Four wires leave a motor's aluminium frame through this piece, which must keep water out (IP55) and hold poured resin in. y is the height above the shaft's axis; z runs rearward from the wires' plane.

- Frame: flat at y 40, 52 wide; bore 76.
- Notch through it: 15 wide, z -5 to 9, R2.5 front corners, open at the rear, where a flat bracket closes it.
- Wires: 1.9 mm across, at x ±1.45 and ±4.35, leaving upward.
- Earth screw: on a 6.6 mm seat at x -11.5, y 39.7. Its head reaches y 43.3, and its lug runs sideways into the notch, where its crimp barrel, 3.2 across, stands round the wire at x -4.35 up to y 46.
- Resin is cast from inside under vacuum, the frame standing front end down, up to z 5.5. It must surround wires and screw.
- Top no higher than y 65.
- The piece goes on over the wires.
- 30,000 a year.

Nitrile rubber can seal on the wires by itself, so the outlet is one compression moulding with no clamps or glands.

The holes are 1.7 mm for 1.9 mm wires. The stretched rubber grips each wire over 11.5 mm, up to the block's top at y 58. Below, a 32 x 18 mm pad gives a broad face for bonding to the flat, and a tongue fills the notch down to the frame's bore. The tongue's rear corners are square, because the bracket closes it there. The rubber ends flush with the frame, so the bracket does not squeeze it: that face needs adhesive sealant before the bracket goes on, or water gets in.

Inside is a stepped hollow, 12.4 mm wide, that narrows upward to a throat ending at y 46.5. A side pocket up to y 43.6 clears the earth screw's head by 0.3 mm and leaves 1.4 mm of rubber above it. Resin fills all this and anchors the wires, so the rubber only has to seal. The hollow opens downward, which lets one slide in the mould form it together with the holes.

The model, in CadQuery:

```python
"""Power outlet. Rubber pad and block. It slides down the wires and is bonded on the frame, its tongue in the notch. z = 0 is the wires' plane."""

import cadquery as cq

FLANGE = 80
STATOR_D = 76
EARTH_X = -11.5
EARTH_PAD_D = 6.6
EARTH_PAD_DEPTH = 0.3
EARTH_ROOM_TOP = 43.6
PAD_W, PAD_L, PAD_TOP = 32, 18, 45
NECK_W, NECK_L, NECK_TOP, BLOCK_W, BLOCK_L, BLOCK_TOP = 17.5, 7.5, 47.5, 19, 9.6, 58
DIMPLE_W, DIMPLE_H, DIMPLE_DEPTH, DIMPLE_Y = 5, 3, 0.6, 54
NOTCH_W, NOTCH_L, NOTCH_R = 15, 14, 2.5
ROOM_W, ROOM_Z, ROOM_STEP, THROAT_L, THROAT_TOP = 12.4, (-3, 4.5), 43, 4.6, 46.5
WIRE_GRIP_D = 1.7
WIRE_PITCH = 2.9


def upright(y, z=0):
    """A workplane at height y that looks up; its x is x, its y is -z."""
    return cq.Workplane(cq.Plane(origin=(0, y, z), xDir=(1, 0, 0), normal=(0, 1, 0)))


def earth_pad(y, height):
    """The room over the earth screw's seat on the frame, with a way for the lug into the outlet's notch."""
    return (
        upright(y)
        .moveTo(EARTH_X, 0)
        .circle(EARTH_PAD_D / 2)
        .extrude(height)
        .moveTo(EARTH_X, 0)
        .rect(-EARTH_X - ROOM_W / 2 + 1, 2 * NOTCH_R, centered=(False, True))
        .extrude(height)
    )


EARTH_Y = FLANGE / 2 - EARTH_PAD_DEPTH
WIRE_X = {name: (1.5 - k) * WIRE_PITCH for k, name in enumerate(("U", "V", "W", "PE"))}


def outlet_room():
    """The hollow in the outlet, round the wires and over the earth screw, which the resin fills"""
    low = STATOR_D / 2 - 2
    room = (
        upright(low, sum(ROOM_Z) / 2)
        .rect(ROOM_W, ROOM_Z[1] - ROOM_Z[0])
        .extrude(ROOM_STEP - low)
        .edges("|Y")
        .fillet(0.4)
    )
    throat = upright(low).rect(ROOM_W, THROAT_L).extrude(THROAT_TOP - low).edges("|Y").fillet(0.4)
    notch = (
        upright(low)
        .moveTo(-NOTCH_W / 2, 0)
        .rect(NOTCH_W / 2, 2 * NOTCH_R, centered=(False, True))
        .extrude(EARTH_Y - low)
    )
    return room.union(throat).union(notch).union(earth_pad(EARTH_Y, EARTH_ROOM_TOP - EARTH_Y))


rear, seat = PAD_L / 2, STATOR_D / 2
outlet = (  # tongue
    upright(seat - 4, rear - NOTCH_L / 2)
    .rect(NOTCH_W, NOTCH_L)
    .extrude(FLANGE / 2 - seat + 4)
    .edges("|Y")
    .edges("<Z")
    .fillet(NOTCH_R)
    .cut(cq.Workplane("XY").circle(seat).extrude(PAD_L / 2, both=True))
)
for width, length, low, high, edge in ((PAD_W, PAD_L, FLANGE / 2, PAD_TOP, 0.5), (NECK_W, NECK_L, PAD_TOP, NECK_TOP, 0), (BLOCK_W, BLOCK_L, NECK_TOP, BLOCK_TOP, 0.8)):
    step = upright(low).rect(width, length).extrude(high - low).edges("|Y").fillet(1)
    if edge:
        step = step.faces(">Y").edges().fillet(edge)
    outlet = outlet.union(step)

dimple = (  # dimple in the block's front
    cq.Workplane("XY", origin=(0, DIMPLE_Y, -BLOCK_L / 2))
    .rect(DIMPLE_W, DIMPLE_H)
    .extrude(DIMPLE_DEPTH)
    .edges("|Z")
    .fillet(0.5)
)
outlet = outlet.cut(dimple).cut(outlet_room())

result = (
    outlet.copyWorkplane(upright(BLOCK_TOP))
    .pushPoints([(x, 0) for x in WIRE_X.values()])
    .hole(WIRE_GRIP_D)  # drawn free: the wires stretch their holes, which seals them
)
```
